A toy robot's helmet opens in two halves, and this part lifts both together by 10 mm. Heights are from the gearbox roof, with the helmet shut; x from the middle.

- Helmet pins: 4 mm, at x ±35.3, height 28, between cheeks 3.4 mm apart. As they rise they move in to x 33.8 and out again.
- Guides in the gearbox: channels 3.2 mm wide, walls at x ±13.4, ribs in to ±9.4, height −43 to −1.
- Cam: up to height −12.8, out to x −9; its wheel, inside x −6, up to −11.
- Tappet, 5.6 mm in front: 1.8 mm stem at x −8.9. Its spring presses up at height 4; its head rests at 7.
- Two return springs hook on at x ±19, pulling 2 to 3.2 N together.
- A hot-air tube crosses the middle, underside at 16.5.

If a child holds one half, 10 N goes to that side. We build 100,000 a year.

Lifting two pins 70 mm apart from one off-centre push invites jamming, so guide length comes first. Two legs, 3.8 mm wide, reach 45 mm below the roof and keep at least 34 mm in the channels. With friction of 0.2 and a lever of 35.3 + 8.9 mm, jamming starts below 2 × 0.2 × 44 = 18 mm. Acetal slides dry and is moulded flat, 3 mm thick.

Below height −11.8 the legs step out to x 9.5, past the cam. The crossbar lies from 1 to 6 mm, so when raised it still passes 0.5 mm under the tube. The legs slide, so they carry no lift, and a load on the fork farther from the tappet bends the part all the way across. The spring presses hardest with the helmet held shut: at 10 N the guides then push back sideways with 10 × 44/42 = 10.5 N. The crossbar bends at (10 × 44 + 10.5 × 4.5)/12.5 = 39 MPa beside the tappet, and a leg at its step at up to 10.5 × 31/7.2 = 45 MPa. Acetal yields at about 65 MPa, so both hold for so short a load.

Each fork is 4.2 mm high and deep enough for the pin's 1.5 mm of sideways travel. A lug, 3 mm thick, with a slot open at the front, takes the tappet. Two 1.6 mm eyes take the springs.

The part in OpenSCAD (millimetres):

```openscad
// Yoke. Carries a fork to each helmet half, and a slotted lug for the tappet; y = 0 in its middle, with the front toward -y. The gearbox roof is at z = 191.

$fn = 96;

WALL = 1.4;
PLAY = 0.2;  // running clearance between mouldings
HINGE_X = 43;
HINGE_Z = 224;
HELMET_OPEN = 66;
HIP_Y = -3;
HIP_Z = 109;
MODULE = 0.5;
WALK_PINION = 24;
IDLER = 52;

function polar(centre, radius, angle) = centre + radius * [cos(angle), sin(angle)];
function centres(a, b) = MODULE * (a + b) / 2;

HIP = [HIP_Y, HIP_Z];
SHIFT_AT = polar(HIP, centres(IDLER, WALK_PINION), 127);
CAM_RISE = 31.5;
CAM_AT = polar(SHIFT_AT, CAM_RISE, 90);
CASE_HALF = 15;
HELMET_BASE = 12.5;
HELMET_LIFT = 10;
SLIDE_T = 3;
CROSSBAR = [192, 197];
YOKE_LOW = 146;
YOKE_SPRING_X = 19;
BEAD_R = 2;
FORK_X = [28.2, 31.4, 36.6, 38];
PRONG = 3;
GUIDE_T = 1.2;
GUIDE_PLAY = 0.1;
GUIDE_BED = 0.2;
SHOE_T = 5.4;
GUIDE_PITCH = (SHOE_T + SLIDE_T) / 2 + GUIDE_T + 2 * GUIDE_PLAY;
TAPPET_X = -8.9;
TAPPET_STEM = 1.8;
TAPPET_LUG = [195, 198];
HELMET_LEVER = HELMET_LIFT / 2 / sin(HELMET_OPEN / 2);
HELMET_BEAD = polar([HINGE_X, HINGE_Z], HELMET_LEVER, 180 + HELMET_OPEN / 2);

// A whole outline from its right half.
function both(points) = concat(
    points,
    [for (i = [len(points) - 1 : -1 : 0]) if (points[i][0] != 0) [-points[i][0], points[i][1]]]
);

// A block width by height about at = [x, z], drawn at y = start and extruded forward to y = end, narrowing by taper.
module prism(at, width, height, start, end, taper) {
    length = start - end;
    inset = 2 * length * tan(taper);
    translate([at[0], start, at[1]])
        rotate([90, 0, 0])
            linear_extrude(height = length, scale = [1 - inset / width, 1 - inset / height])
                square([width, height], center = true);
}

TAPPET_NOSE = CAM_AT[1] + HELMET_BASE;
SLIDE_X = [6.3, 9.5, CASE_HALF - WALL - GUIDE_BED - GUIDE_PLAY];

inner = SLIDE_X[0];
step = SLIDE_X[1];
outer = SLIDE_X[2];

back = FORK_X[0];
throat = FORK_X[1];
hook = FORK_X[2];
tip = FORK_X[3];

bead_z = HELMET_BEAD[1];
low = bead_z - BEAD_R - 0.1;
top = bead_z + BEAD_R + 0.1;
knee = TAPPET_NOSE + HELMET_LIFT + 1;

side = [
    [0, CROSSBAR[0]],
    [inner, CROSSBAR[0]],
    [inner, knee],
    [step, knee],
    [step, YOKE_LOW],
    [outer, YOKE_LOW],
    [outer, CROSSBAR[0]],
    [33, CROSSBAR[0]],
    [33, low - 4.5],
    [tip, low - 1.8],
    [tip, low],
    [throat, low],
    [throat, top],
    [hook, top],
    [hook, top + PRONG / 2],
    [throat + 2, top + PRONG],
    [back, top + PRONG],
    [back, CROSSBAR[1]],
    [0, CROSSBAR[1]]
];

lug_at = [TAPPET_X, (TAPPET_LUG[0] + TAPPET_LUG[1]) / 2];
lug_height = TAPPET_LUG[1] - TAPPET_LUG[0];

module yoke() {
    difference() {
        union() {
            rotate([90, 0, 0])
                linear_extrude(height = SLIDE_T, center = true)
                    polygon(both(side));
            prism(lug_at, 7, lug_height, 0, -GUIDE_PITCH - 2.6, 0.5);
        }

        // tappet slot
        prism(lug_at, TAPPET_STEM + 0.2, lug_height + 0.2,
              SLIDE_T / 2 + PLAY - GUIDE_PITCH, -GUIDE_PITCH - 3, -0.5);

        // spring eyes
        for (way = [1, -1])
            translate([way * YOKE_SPRING_X, 0, CROSSBAR[0] + 2])
                rotate([90, 0, 0])
                    cylinder(d = 1.6, h = 2 * SLIDE_T, center = true);
    }
}

yoke();
```
